The outer face of a mower's drive wheel needs closing, or the wheel fills with wet grass. The customer wants it to look like a five-spoke wheel all the same.

Datum: the wheel's centre, z outward.
- The wheel's web has its outer face at z 2, with five 4 mm holes on a radius of 52, the first at 54 degrees. Tapping screws of 3.5 mm come through from behind, 10 mm beyond the face.
- The tyre's lip leaves 155.6 mm free, at z 17 to 20.
- A coloured ring, 149 to 155 mm across, sits at z 17.5 to 21.5 and is glued down. On its lower face it has a gate scar, up to 0.6 mm high, near its outer edge.
- The axle ends at z 14. Its 13 mm nut must be reachable with the cover in place.
- A 43 mm cap then snaps into a 39 mm hole, seated at z 15.2, through 2.5 mm of wall.
- Sun, mud and kerbs.
- 120,000 a year.

A closed bowl keeps the grass out, and the spokes are only relief: five fields sunk 1 mm into its face, each with three raised lines. ASA keeps its colour in the sun, and moulding gives the relief for nothing.

The bowl is 3 mm thick and rises from z 11.5 in the middle to z 20 at its edge. Five bosses reach back to the web, so the screws pull the cover onto firm ground and no head shows outside.

A five-sided hub stands up in the middle to give the cap its level seat. Its 39 mm hole lets a socket through to the nut, and the wall there is thinned to 2.5 mm for the cap's bead.

Round the edge runs a flange at z 17.5, on which the ring lies. Its outer edge is lowered by 0.6 mm all the way round. The ring's gate scar finds room there however the ring is turned, and the ring still lies flat.

The model, in CadQuery:

```python
"""Wheel cover."""

import math
import cadquery as cq


def tan(degrees):
    return math.tan(math.radians(degrees))


def polar(radius, degrees):
    return radius * math.cos(math.radians(degrees)), radius * math.sin(math.radians(degrees))


def circle_of(radius, count, start=0.0):
    return [polar(radius, start + 360 * k / count) for k in range(count)]


WALL = 3.0
SKIN = 2.5  # the wall behind which the cap's bead snaps
PIN_DRAFT = 0.55
GATE_LAP, GATE_POCKET = 1.2, 0.6  # how far a gate laps onto a hidden face, and the depth of the pocket that takes its scar
ST = {2.9: (2.3, 3.3, 6.4, 5.5, 2.4), 3.5: (2.8, 4.0, 7.6, 6.6, 2.9), 4.2: (3.3, 4.8, 9.0, 8.0, 3.5)}
TRIM_R = (74.5, 77.5)
WEB_Z = 2
COVER_BOSSES = circle_of(52, 5, 54)
DISH_Z, TRIM_Z = (11.5, 20), (17.5, 21.5)  # the cover is hollow toward its middle
HUB_R = 31
HUB_Z = 16
HUB_CORNER = 7
CAP_R = 21.5


def outline(grow, z):
    """The hub's pentagon with its round corners, moved outward by grow."""
    core = HUB_R - HUB_CORNER / math.cos(math.radians(36))  # the corners' centres
    points = [cq.Vector(x, y, z) for x, y in circle_of(core, 5, 90)]
    return cq.Wire.makePolygon(points, close=True).offset2D(HUB_CORNER + grow, "arc")[0]


def pentagon(z0, z1, draft=0.0, grow=0.0):
    """The hub's outline drawn at z0 and raised or sunk to z1; it narrows on its way by draft."""
    wires = [outline(grow, z0), outline(grow - abs(z1 - z0) * tan(draft), z1)]
    return cq.Workplane(obj=cq.Solid.makeLoft(wires, True))


def dish(depth=0.0):
    """The wheel cover's shallow bowl, or what lies depth under it."""
    middle, rim = (z - depth for z in DISH_Z)
    return (
        cq.Workplane("XZ")
        .moveTo(0, middle)
        .threePointArc((TRIM_R[0] / 2, middle + (rim - middle) / 4), (TRIM_R[0], rim))
        .lineTo(TRIM_R[0], WEB_Z)
        .lineTo(0, WEB_Z)
        .close()
        .revolve(360, (0, 0, 0), (0, 1, 0))
    )


low, seat = TRIM_Z[0] - 2, HUB_Z - 0.8
rebate = (TRIM_R[1] - GATE_LAP - 0.4, TRIM_Z[0] - GATE_POCKET)  # takes the scar of the trim ring's gate, however the ring is turned
flange = (
    cq.Workplane("XZ")
    .polyline([
        (TRIM_R[0] - 3, low), (TRIM_R[1], low), (TRIM_R[1], rebate[1]),
        rebate, (rebate[0], TRIM_Z[0]), (TRIM_R[0] - 3, TRIM_Z[0]),
    ])
    .close()
    .revolve(360, (0, 0, 0), (0, 1, 0))
)

# One spoke: four sunk strips between three ribs
ribs = cq.Workplane("XY", origin=(40, 0, 15)).rarray(1, 3.4, 1, 3).box(80, 1.8, 20)
spoke = (
    cq.Workplane("XY", origin=(0, 0, 5))
    .polyline([(20, -6), (52, -6), (76, -14), (76, 14), (52, 6), (20, 6)])
    .close()
    .extrude(20)
    .edges("|Z")
    .edges(cq.selectors.BoxSelector((51, -7, 0), (53, 7, 30)))
    .fillet(30)
    .cut(ribs)
    .cut(dish(1))
)

cover = dish().intersect(cq.Workplane("XY").circle(TRIM_R[0] - 0.05).extrude(30))
for k in range(5):
    cover = cover.cut(spoke.rotate((0, 0, 0), (0, 0, 1), 90 + 72 * k))
cover = cover.union(flange).union(pentagon(DISH_Z[0] - 1, HUB_Z, 10, 0.6))

# The hollow underside, which leaves the screw bosses and the rim
bosses = (
    cq.Workplane("XY", origin=(0, 0, WEB_Z))
    .pushPoints(COVER_BOSSES)
    .circle(ST[3.5][2] / 2)
    .extrude(20 - WEB_Z, taper=-0.6)
)
rim_ring = (
    cq.Workplane("XY", origin=(0, 0, low))
    .circle(TRIM_R[1])
    .circle(TRIM_R[0] - 6)
    .extrude(5)
)
cover = cover.cut(dish(WALL).cut(bosses).cut(rim_ring))

# The cap's seat and opening, and the screw pilots
pilots = (
    cq.Workplane("XY", origin=(0, 0, WEB_Z))
    .pushPoints(COVER_BOSSES)
    .circle(ST[3.5][0] / 2)
    .extrude(13 - WEB_Z, taper=PIN_DRAFT)
)
cover = (
    cover.cut(pentagon(seat, 25, grow=-2))
    .cut(cq.Workplane("XY", origin=(0, 0, 5)).circle(CAP_R - 2).extrude(20))
    .cut(pentagon(seat - SKIN, 5, -3, -2.2))
    .cut(pilots)
)

result = cover
```
